- Passes the force of a disc spring stack into the crossbar of a yoke.
- Datum: the crossbar's flat underside. The bar is 35 mm wide; the yoke's window under it is 90 mm wide with 9 mm corner radii.
- The last spring, 80 mm outside and 41 mm inside, bears with its rim from below. Up to 18 mm is free between it and the datum.
- A guide sleeve of 40.5 mm diameter, its end chamfered 1 mm, passes the last spring by 3 mm and moves up to 4 mm further. There it must find a firm stop.
- A 24 mm stud runs through the middle.
- Load: 67.5 kN, repeated at each clamping stroke.
- Two per machine, 120 a year.

Most of the spring's rim lies beyond the 35 mm bar, so the plate works as a short cantilever on both sides. At 67.5 kN about 24 kN acts on each side, 14 mm out from the bar's edge, which gives roughly 185 MPa. I use quenched and tempered 42CrMo4, with ample reserve for repeated load.

The plate is a turned disc, 80 mm in diameter and 14 mm thick, with a 24.5 mm bore for the stud. A recess 41 mm wide takes the sleeve. It is 7 mm deep: 3 mm of lap plus 4 mm of travel, so its floor is the stop.

The upper edge has a 4 mm chamfer. With a square edge the disc would touch the window's corner radii, which reach in almost 1 mm there, and it would not lie flat on the bar.

The part in OpenSCAD (millimetres):

```openscad
// Spring plate. The sleeve slides in its recess. Its chamfer clears the corners of the yoke's window.
// z = 0 is the face that the spring bears on; the datum, the crossbar's underside, lies on z = 14.

$fn = 180;

ROOT_R = 0.8;
STUD_BORE = 24.5;
SPRING_D = 80;
SPRING_BORE = 41;
SPRING_PLATE_T = 14;
SPRING_TRAVEL = 4;
SLEEVE_LAP = 3;  // the sleeve passes the last disc and enters the plate

t = SPRING_PLATE_T;
floor_z = SLEEVE_LAP + SPRING_TRAVEL;

rotate_extrude()
    // rounds the inner corner at the root of the recess
    offset(r = -ROOT_R) offset(delta = ROOT_R)
        polygon([
            [STUD_BORE / 2, floor_z],
            [SPRING_BORE / 2, floor_z],
            [SPRING_BORE / 2, 0],
            [SPRING_D / 2, 0],
            [SPRING_D / 2, t - 4],
            [SPRING_D / 2 - 4, t],
            [STUD_BORE / 2, t]
        ]);
```
